The fuselage of our toy airliner needs a right-hand wall, 300 a year; the left one will be its mirror image. It ties wing, deck and belly plate together, and it is the face that makes the toy look like an airliner, with windows.

Measure x forward from the axle and z up from the floor. The wing's underside is at z = 77. The wing is 3 mm thick, with two slots 11.7 x 3.2 mm centred at x = 54.75 and 72.25. The deck brings tabs 11.5 mm long and 3 mm thick, centred at z = 45.25 and x = 46, 65.75 and 129.5. The belly plate brings the same size of tab at z = 19.55 and x = 48.25 and 65.75.

A tyre overlaps this wall's plane and reaches x = 32.5. The wall must not touch the floor. Half of a 50 N push on the wing comes down through it. Joints get white glue; the room is dry.

One flat outline can do all of this, so I cut it by laser from 3 mm MDF and let the same machine engrave the decoration.

The rear edge stands at x = 36, 3.5 mm clear of the tyre. The belly reaches down to z = 8, which leaves 10 mm of board under the belly plate's slots and still clears the floor. Ahead of it the outline steps up to z = 33.5 and runs into a rounded nose.

The five slots are 11.7 x 3.2 mm, 0.2 mm over the tabs, for glue and scatter. Two tabs on the roof edge rise 3 mm, so they finish flush with the wing's top.

Six square windows and a cockpit pane are engraved as lines 0.45 mm wide and 0.3 mm deep. Their tops lie at z = 74. Cut through, they would leave a 3 mm strip right where the wing presses down.

The model, in CadQuery:

```python
"""Right side, drawn flat: X is the brief's x, Y is its z, and Z points out of the toy, to the engraved face."""

import cadquery as cq

sheet = 3
slot_play = 0.2  # takes up the scatter of board and laser, and leaves room for white glue
lead_in = 0.5  # on tab tips
tab = 11.5
tab_pitch = 17.5
wheel_r = 32.5
case_h = 22.5
axle_z = wheel_r
deck_z = axle_z + case_h / 2  # the deck lies on the gearbox
belly_z = axle_z - case_h / 2 - slot_play - sheet  # the gearmotor slides in between deck and belly plate
wing_z = 77
switch_x = 63.5
wing_tabs = [switch_x - tab_pitch / 2, switch_x + tab_pitch / 2]
side_rear = 36  # clear of the tyres
keel_z, chin_z = 8, 33.5
belly_front = [(79, keel_z), (84.5, chin_z)]
chin = [(140, chin_z), (151.5, 42.5)]
nose_tip, nose_r = (151.5, 59.5), 36
screen_foot = (132, 67.5)
screen_r = 18
rear_radii, belly_radii, chin_radii, tip_r = (3, 6), (10, 11), (15, 8), 4
roof_end = 116
belly_x = 57
belly_tabs = [belly_x - tab_pitch / 2, belly_x + tab_pitch / 2]
boom_tab_x = 46  # the deck's rear tabs take the wheels' load from the boom into the sides; under the wing
deck_tabs = [boom_tab_x, belly_tabs[1], 129.5]
window, window_pitch, window_z = 6.5, 12.7, 67.5
cockpit_x, cockpit_len = 119.5, 9
windows = 6  # the rear four lie under the wing
score_w, score_depth = 0.45, 0.3


def window_panes(grow):
    """The cabin windows and the cockpit window, grown by so much all round, as deep as the score."""
    return (
        cq.Workplane("XY", origin=(0, 0, sheet))
        .pushPoints([(cockpit_x - k * window_pitch + window / 2, window_z + window / 2) for k in range(1, windows + 1)])
        .rect(window, window)
        .moveTo(cockpit_x, window_z + window)
        .lineTo(cockpit_x, window_z)
        .lineTo(cockpit_x + cockpit_len, window_z)
        .radiusArc((cockpit_x, window_z + window), -(screen_r - sheet))
        .close()
        .offset2D(grow, "intersection")
        .extrude(-score_depth)
    )


side = (
    cq.Workplane("XY")
    .moveTo(side_rear, wing_z)
    .lineTo(roof_end, wing_z)
    .tangentArcPoint(screen_foot, relative=False)
    .radiusArc(nose_tip, nose_r)
    .polyline([*reversed(chin), *reversed(belly_front), (side_rear, keel_z)], includeCurrent=True)
    .close()
    .extrude(sheet)
)
corners = [(side_rear, wing_z), (side_rear, keel_z), *belly_front, *chin, nose_tip]
for point, r in zip(corners, (*rear_radii, *belly_radii, *chin_radii, tip_r)):
    side = side.edges(cq.selectors.NearestToPointSelector((*point, sheet / 2))).fillet(r)

# Tabs, out to a sheet's thickness on either side of the wing line, with lead-ins
tabs = (
    cq.Workplane("XY")
    .pushPoints([(x, wing_z) for x in wing_tabs])
    .rect(tab, 2 * sheet)
    .extrude(sheet)
    .edges("|Z")
    .chamfer(lead_in)
)
slots = (
    cq.Workplane("XY")
    .pushPoints([(x, deck_z + sheet / 2) for x in deck_tabs] + [(x, belly_z + sheet / 2) for x in belly_tabs])
    .rect(tab + slot_play, sheet + slot_play)
    .extrude(sheet)
)
score = window_panes(score_w / 2).cut(window_panes(-score_w / 2))

result = side.union(tabs).cut(slots).cut(score)
```
